A welding torch turns on a hollow flange at the end of a robot's wrist. This gear drives that flange. Heights are along the twist axis, from the bend axis.

- A 17-tooth pinion of module 1, 20°, runs 47 mm away, with its teeth from 65 to 76 mm.
- The flange ends at 80.2 mm and has six M3 threads, 7 mm deep, on a 62 mm circle.
- On the flange sits a crossed roller bearing, 70 mm bore, from 78 to 86 mm. Its inner ring must be clamped against the flange's shoulder.
- A 55 × 63 shaft seal stands at 60 to 65 mm.
- The housing is 81 mm in bore from 65 to 78 mm.
- A 50 mm passage must stay open.
- Torque 4 N m, 10 at the peak; 100 rpm; mesh play 0.02 mm, so it must run true.
- 300 a year.

Running true matters more here than hardness. The gear is turned from tempered 42CrMo4 hollow bar and then hobbed, centred on its own pilot. It stays at about 30 HRC, because quenching would pull so thin a ring out of round. The flanks allow it: 475 × √(260 / (10 × 17) × 94/77) = 650 MPa at the peak and 410 at rated torque.

Twice 47 mm less 17 gives 77 teeth. At 79 mm over the tips they clear the housing by 1 mm.

A 69.96 mm pilot centres the gear in the bearing's bore to within 0.02 mm. The shoulder behind it presses on the inner ring at 78 mm, while the end face stops at 80 mm, 0.2 mm short of the flange. So the six screws clamp the bearing and nothing else. Their heads sink into counterbores of 6 × 3.5 mm.

The pilot alone doesn't hold the mesh play. It is up to 0.04 mm loose in the bore, and with the gear 0.02 mm off centre the play swings by 2 × 0.02 × tan 20° = 0.015 mm either way. So before the screws are tightened, the gear is trued with a dial gauge, over a pin in the tooth gaps, to a reading of 0.01 mm in a turn. That leaves a swing of 0.004 mm.

Below the teeth a 55 mm hub is the seal's track, with a lead-in chamfer. The bore is 50 mm.

The model, in CadQuery:

```python
"""Ring gear."""

import math
import cadquery as cq


def polar(radius, angle):
    return radius * math.cos(math.radians(angle)), radius * math.sin(math.radians(angle))


MODULE, WHEEL = 1, 77
BACKLASH = 0.02  # backlash: of the whole mesh, half of it off each gear; set at assembly by shifting the pinion
HOLLOW = 50
# The pilot is loose in the bearing: before the screws are tightened, the gear is trued over a pin in its tooth gaps to 0.01 in a turn; then the pinion is set
RING_GEAR_Z, RING_GEAR_PILOT = (66, 76), 69.96
RING_GEAR_TIP = MODULE * (WHEEL / 2 + 1)
RING_GEAR_PROFILE = ((25.5, 60.5), (27, 60.5), (27.5, 62), (27.5, RING_GEAR_Z[0]), (RING_GEAR_TIP, RING_GEAR_Z[0]), (RING_GEAR_TIP, RING_GEAR_Z[1]),
                     (37, RING_GEAR_Z[1]), (37, 78), (RING_GEAR_PILOT / 2, 78), (RING_GEAR_PILOT / 2, 79.6), (34.6, 80), (HOLLOW / 2, 80), (HOLLOW / 2, 61))


def half_tooth(module, teeth, backlash, radius):
    """Half the angle that a 20 degree involute tooth takes at that radius, in degrees."""
    pitch, pressure = module * teeth / 2, math.radians(20)
    roll = math.acos(min(pitch * math.cos(pressure) / radius, 1))
    return math.degrees((math.pi * module - backlash) / (4 * pitch) + math.tan(pressure) - pressure - math.tan(roll) + roll)


def tooth_gaps(module, teeth, backlash, span):
    """The gaps of a spur gear; a tooth stands on +x."""
    root, tip = module * (teeth / 2 - 1.25), module * (teeth / 2 + 1.25)
    radii = (root, (root + tip) / 2, tip)
    halves = [half_tooth(module, teeth, backlash, r) for r in radii]
    near = [polar(r, a) for r, a in zip(radii, halves)]
    far = [polar(r, 360 / teeth - a) for r, a in zip(radii, halves)]
    gap = (
        cq.Workplane("XY", origin=(0, 0, span[0]))
        .moveTo(*near[0])
        .threePointArc(near[1], near[2])
        .lineTo(*far[2])
        .threePointArc(far[1], far[0])
        .close()
        .extrude(span[1] - span[0])
        .val()
    )
    return cq.Workplane("XY").polarArray(0, 0, 360, teeth).eachpoint(lambda loc: gap.moved(loc))


gear = (
    cq.Workplane("XZ")
    .polyline(RING_GEAR_PROFILE)
    .close()
    .revolve(360, (0, 0, 0), (0, 1, 0))
    .cut(tooth_gaps(MODULE, WHEEL, BACKLASH, RING_GEAR_Z))
)

# M3 clearance holes, counterbored from the lower face of the toothed rim
underside = cq.Workplane(cq.Plane(origin=(0, 0, RING_GEAR_Z[0]), xDir=(1, 0, 0), normal=(0, 0, -1)))
gear = gear.copyWorkplane(underside).polarArray(62 / 2, 0, 360, 6).cboreHole(3.4, 6, 3.5)

result = gear
```
